- Keeps a compression spring straight between a switch's crank and a fixed post, while the crank swings past dead centre.
- Datum: the crank pin's axis.
- Crank pin: 8 mm, with 3.6 mm between its washer and its head for the guide.
- Post: 6 mm, standing square to the guide. Its axis is 62.4 from the pin at both ends of the swing and 56 at dead centre.
- Spring: 15 mm bore, 21 outside, 53 long when free. It is 41.4 long at the ends of the swing and pushes with 230 to 355 N.
- Spring seats: two washers, 15 mm bore, 24 outside, 2.5 thick. The outer one bears on the post.
- The spring must already be held compressed on the guide when it goes into the switch.
- The case wall allows 75 mm beyond the pin.
- Needed: 2,000 a year, one per unit.

A flat strip is enough to keep this spring from buckling, and it fits the 3.6 mm gap on the crank pin. I laser-cut it from 3 mm S355 and zinc plate it. At 14.4 mm wide its diagonal is 14.7, so it slides inside the 15 mm bores of spring and washers.

One end has an 8.3 mm eye for the crank pin. Near the other a closed slot, 6.3 mm wide, takes the post. It lets the post's axis travel from 55 to 63.4 mm, about 1 mm more than needed at each end.

Washers and spring go on over the eye. Barbs 20.4 mm across hold the outer washer. A 4 mm cross pin, 11 mm from the eye, then holds the inner one; its hole is drilled to size for a press fit. The barbs sit 1 mm beyond the post's near face at the ends of the swing, so once fitted the spring bears on the post and not on them.

The tip tapers and ends 70.4 mm from the pin, inside the wall's limit.

The model, in build123d:

```python
"""Spring guide. Its barbs and a cross pin cage the main spring between two washers, 1 longer than the post holds it."""

from build123d import *

PLATE = 3
SHOULDER_D = 8
LEAN = 30
CRANK_R = 32
POST_R = 88
DEAD_CENTRE = -35
POST_D = 6
GUIDE_W = 14.4
GUIDE_PIN = 11
GUIDE_PIN_D = 4


def polar(r, angle):
    return Vector(r, 0).rotate(Axis.Z, angle)


def both_sides(half):
    """The points of a right half, followed by their mirror images."""
    return [*half, *[(-x, y) for x, y in reversed(half)]]


def outline(points, r=0):
    """A polygon with rounded corners."""
    with BuildSketch() as shape:
        Polygon(*points, align=None)
        if r:
            fillet(shape.vertices(), r)
    return shape.sketch


POST = polar(POST_R, DEAD_CENTRE)
CRANK_PIN = polar(CRANK_R, DEAD_CENTRE + LEAN)
GUIDE_L = (POST - CRANK_PIN).length

w, barb, near, far = GUIDE_W / 2, GUIDE_L - POST_D / 2 + 1, POST_R - CRANK_R - 1, GUIDE_L + 1
with BuildPart() as guide:
    with BuildSketch():
        add(outline(both_sides([(w, 0), (w, barb), (w + 3, barb), (w + 3, barb + 3), (4, barb + 10)])), rotation=-90)
        Circle(w)
        with Locations(((near + far) / 2, 0)):
            SlotCenterToCenter(far - near, POST_D + 0.3, mode=Mode.SUBTRACT)
    extrude(amount=PLATE / 2, both=True)
    Hole(SHOULDER_D / 2 + 0.15)
    with Locations((GUIDE_PIN, 0)):
        Hole(GUIDE_PIN_D / 2)

result = guide.part
```
